Design the gear that sits on the end of a small cross shaft in a robot's wrist and passes the drive to an idler, or takes it from one. Two per robot, 600 a year.

Measure outwards from the face of the shaft's last ball bearing, whose inner ring is 15 mm in bore. The shaft's 15 mm seat ends level with that face. Then it has a plain neck up to 10 mm and an involute spline to 23 mm: module 0.7, 18 teeth, 20°. There it ends with an M5 thread, for a screw with a washer 15 mm across and 1.2 mm thick. The gear must also hold the bearing's inner ring in place.

The idler has 27 teeth of module 1.5 between 10.5 and 23.5 mm, at 40.5 mm centres, and must turn at the same speed. Screw heads round the bearing stand up to 6 mm high, as near as 21.5 mm to the axis.

Peak torque is 14.4 N m, speed about 3,400 rpm, in grease.

Equal speed at 40.5 centres fixes 27 teeth of module 1.5. Their tips reach a radius of 21.75, just over the nearby screw heads, so the teeth must stand off the bearing. A hub 10.5 long does that and leaves 4.5 above the heads.

The hub is 21 across, so that it presses on the bearing's inner ring. The gear ends at 23.5, which is 0.5 past the shaft, so the end screw's washer presses on the gear instead of bottoming on the shaft.

The hub's face has a counterbore 16 across and 1 deep, so that only the rim outside it touches, and that on the ring. With a plain face, the ends of the spline teeth would reach in over the end of the shaft's 15 seat, which is level with the ring, and each bearing on the shaft may be 0.12 under its nominal width. The gear would then stop on the seat and leave the ring loose by that much or more. With two bearings 0.24 under in all, the seat only enters the counterbore by 0.24, and the gear still ends 0.26 past the shaft.

The peak force is 14.4 / 0.02025 = 711 N. On a 13 face that is about 711 / (13 x 1.5 x 0.35) = 104 MPa at the tooth root, easy for case-hardened 16MnCr5.

It is turned and hobbed, and the spline is broached right through. The teeth are not ground after hardening, so they are cut with 0.08 of backlash.

The part in CadQuery (millimetres):

```python
"""Transfer gear. z runs outwards along the shaft, and the bearing's face is at z = 66."""

import math
import cadquery as cq


def polar(r, angle):
    return r * math.cos(math.radians(angle)), r * math.sin(math.radians(angle))


LEAD_IN = 0.5  # chamfer on seats, spigots and shaft ends


class Teeth:
    def __init__(self, module, count, backlash):
        self.module = module
        self.count = count
        self.backlash = backlash


PRESSURE_ANGLE = 20
SPLINE_ADDENDUM, SPLINE_DEDENDUM = 0.8, 1.2  # of the teeth in a splined hub, in modules


def tip_d(teeth):
    return teeth.module * (teeth.count + 2)


def root_d(teeth):
    return teeth.module * (teeth.count - 2.5)


def hub_bore(spline):
    return round(spline.module * (spline.count - 2 * SPLINE_ADDENDUM), 1)


def half_tooth(teeth, r):
    """Half the angle that a tooth takes up at that radius."""
    pitch_r = teeth.module * teeth.count / 2
    base_r = pitch_r * math.cos(math.radians(PRESSURE_ANGLE))
    rolled = [math.tan(a) - a for a in (math.acos(min(base_r / q, 1)) for q in (pitch_r, r))]
    return math.degrees((math.pi * teeth.module / 2 - teeth.backlash) / (2 * pitch_r) + rolled[0] - rolled[1])


def toothed(plane, teeth, hub=False):
    """Draws the outline of a gear, or of the hole in the hub that fits a splined shaft."""
    pitch_r, low, high = teeth.module * teeth.count / 2, root_d(teeth) / 2, tip_d(teeth) / 2 + 0.1
    if hub:
        low, high = hub_bore(teeth) / 2 - 0.1, pitch_r + SPLINE_DEDENDUM * teeth.module
        teeth = Teeth(teeth.module, teeth.count, -teeth.backlash)
    foot = pitch_r * math.cos(math.radians(PRESSURE_ANGLE))
    middle = 0.6 * foot + 0.4 * high
    step = 360 / teeth.count

    def flank(r, k, side):
        return polar(r, k * step + side * half_tooth(teeth, r))

    outline = plane.moveTo(*flank(low, 0, -1))
    for k in range(teeth.count):
        outline = (
            outline.lineTo(*flank(foot, k, -1))
            .threePointArc(flank(middle, k, -1), flank(high, k, -1))
            .threePointArc(polar(high, k * step), flank(high, k, 1))
            .threePointArc(flank(middle, k, 1), flank(foot, k, 1))
            .lineTo(*flank(low, k, 1))
            .threePointArc(polar(low, (k + 0.5) * step), flank(low, k + 1, -1))
        )
    return outline.close()


def tooth_gaps(teeth, z0, z1):
    """What the hob takes away between two heights."""
    rim = cq.Workplane("XY", origin=(0, 0, z0)).circle(tip_d(teeth) / 2 + 0.5)
    return toothed(rim, teeth).extrude(z1 - z0)


def spline_hole(spline, z0, z1):
    return toothed(cq.Workplane("XY", origin=(0, 0, z0)), spline, hub=True).extrude(z1 - z0)


NIP = 0.5  # a hub stands this far past its shaft, so that the end screw clamps it
SPLINE_PLAY = 0.04  # on the shaft, and again in the hub
SPLINE = Teeth(0.7, 18, SPLINE_PLAY)
SPLINE_L = 13
RUN_OUT = 10
MITRE_SEAT_END = 66
TAIL_L = RUN_OUT + SPLINE_L
SPUR_TEETH = Teeth(1.5, 27, 0.08)
SPUR_FACE = (MITRE_SEAT_END + RUN_OUT + NIP, MITRE_SEAT_END + TAIL_L + NIP)
HUB_D = 21
HUB_RELIEF_D, HUB_RELIEF_DEEP = 16, 1  # clears the end of the shaft's seat, so that the hub clamps the bearing's ring


def make_transfer_gear():
    hub_r, tip_r = HUB_D / 2, tip_d(SPUR_TEETH) / 2
    relief_r, bore_r = HUB_RELIEF_D / 2, hub_bore(SPLINE) / 2
    relief_end = MITRE_SEAT_END + HUB_RELIEF_DEEP
    blank = (
        cq.Workplane("XZ")
        .polyline([
            (hub_r - LEAD_IN, MITRE_SEAT_END),
            (hub_r, MITRE_SEAT_END + LEAD_IN),
            (hub_r, SPUR_FACE[0]),
            (tip_r - LEAD_IN, SPUR_FACE[0]),
            (tip_r, SPUR_FACE[0] + LEAD_IN),
            (tip_r, SPUR_FACE[1] - LEAD_IN),
            (tip_r - LEAD_IN, SPUR_FACE[1]),
            (bore_r + LEAD_IN, SPUR_FACE[1]),
            (bore_r, SPUR_FACE[1] - LEAD_IN),
            (bore_r, relief_end + LEAD_IN),
            (bore_r + LEAD_IN, relief_end),
            (relief_r, relief_end),
            (relief_r, MITRE_SEAT_END + LEAD_IN),
            (relief_r + LEAD_IN, MITRE_SEAT_END),
        ])
        .close()
        .revolve(360, (0, 0, 0), (0, 1, 0))
    )
    return blank.cut(tooth_gaps(SPUR_TEETH, *SPUR_FACE)).cut(spline_hole(SPLINE, MITRE_SEAT_END, SPUR_FACE[1]))


result = make_transfer_gear()
```
